- Holds the tubes and the high-voltage grid at each end of an insect killer, reflects the lamps' light and passes earth on. Two per unit, 200,000 a year; the same piece should serve both ends.
- Datum: y from mid-depth, z from the table.
- End frame behind it: 2.9 screws at y ±22, z 48 and 254. The plate closes its wiring duct, which has walls at y ±29 and a sill at z 39.5.
- Tie bars, 4.7 × 8, butt on it at y ±34.1, z 67; their 2.9 screws pass through, and they take their earth here.
- Four insulators, each held and centred by one 2.9 screw from behind: y -20.5 and 2, z 83 and 210.
- Two lampholders: pairs of 4.5 mm snap pegs at y 3 and 21, z 112.5 and 173, for 0.6 sheet.
- Lamp wires pass in 8 mm grommets at y -13, z 112.5 and 173.
- M4 earth stud at y 11, z 254.
- Loads: half of two 44 g tubes and the light grid. Dry room.

The plate must be bright, conductive and cheap, and every interface is a hole. That makes it a flat stamping in galvanised steel, 0.61 mm thick to suit the lampholders' pegs, pierced and blanked in one stroke. The zinc reflects light and needs no further finish. With no bends or formed features, one blank serves both ends, with the other face turned inward.

The body is 60 mm wide, from z 41 to 260. Only at the tie bars does it widen, into two ears 6 mm high. Each bar is clamped on an ear, which earths it. The clamping screw bears on the end frame's 2.5 mm ABS floor, and ABS creeps: a loss of 2% is 0.05 mm, more than the short screw's stretch can follow, and under the plain head now drawn the contact can slacken, so that earth is not lasting. Before the plate is made, each tie bar screw must get an M3 spring washer under its head, which springs back by some tenths of a millimetre and keeps the ear pressed to the bar. It is 6.2 mm across, and the well there is 6.6 mm wide. Flattened, it takes 0.8 mm of the screw's length, which leaves a 13 mm screw 9.1 mm in the bar. The ear leaves 1.35 mm of metal beside its 3.3 mm hole, over twice the thickness.

The insulator holes are 3.1 mm, a close fit on the 2.9 screws, because they set the grid's position. The other holes for 2.9 screws are 3.3 mm. Corners are rounded 1 to 2 mm.

CAD program (CadQuery, mm):

```python
"""Side plate, drawn flat: X is the brief's y, Y is its z, and Z runs through the thickness from mid-sheet."""

import cadquery as cq

CLEAR = 3.3
SIDES = (-1, 1)
PLATE_T = 0.61
PLATE_Y = 30
PLATE_Z = (41, 260)
PLATE_SCREWS = [(s * 22, z) for s in SIDES for z in (48, 254)]
EAR, STUD, STUD_HOLE = 6, (11, 254), 4.3  # ears behind the tie bars and the earth stud
TUBE_Y = 12
TUBE_Z = (112.5, 173)
PEG_HOLE, PEG_PITCH = 4.5, 18  # snap pegs of the holders
GROMMET_Y, GROMMET_HOLE = -13, 8
SET_DOWN = 0.3  # the wire guard's low bar, which sets the tie bars' place, sinks this far into the guard's uprights as it is welded
ROD_Y = (-20.5, 2)
GRID_Z = 146.5
ROD_SPAN = 127
ROD_Z = [GRID_Z + s * ROD_SPAN / 2 for s in SIDES]
INSULATOR_HOLE = 3.1
WIRE = 1.8
GUARD_Y = 40
BAR_D = 2.5
BAR_Y = GUARD_Y - (WIRE + BAR_D) / 2 + SET_DOWN
TIE_Z = 67
TIE_PLAY = 0.3
TIE_PORT = 2.5
TIE_Y = BAR_Y - BAR_D / 2 - TIE_PLAY - TIE_PORT


def side_plate_holes():
    """Holes as (y, z, diameter)."""
    return ([(y, z, CLEAR) for y, z in (*PLATE_SCREWS, (-TIE_Y, TIE_Z), (TIE_Y, TIE_Z))] + [(y, z, INSULATOR_HOLE) for y in ROD_Y for z in ROD_Z]
            + [(*STUD, STUD_HOLE)] + [(GROMMET_Y, z, GROMMET_HOLE) for z in TUBE_Z]
            + [(TUBE_Y + s * PEG_PITCH / 2, z, PEG_HOLE) for s in SIDES for z in TUBE_Z])


ears = cq.Workplane("XY", origin=(0, TIE_Z, 0)).box(2 * TIE_Y + EAR, EAR, PLATE_T)
plate = (
    cq.Workplane("XY", origin=(0, sum(PLATE_Z) / 2, 0))
    .box(2 * PLATE_Y, PLATE_Z[1] - PLATE_Z[0], PLATE_T)
    .union(ears)
)

# outer corners, then the roots of the ears
plate = plate.edges("|Z and (<X or >X or <Y or >Y)").fillet(2)
plate = (
    plate.edges("|Z")
    .edges(cq.selectors.BoxSelector((-PLATE_Y - 1, TIE_Z - EAR, -1), (PLATE_Y + 1, TIE_Z + EAR, 1)))
    .fillet(1)
)

holes = cq.Workplane("XY")
for y, z, d in side_plate_holes():
    holes = holes.moveTo(y, z).circle(d / 2)

result = plate.cut(holes.extrude(PLATE_T, both=True))
```
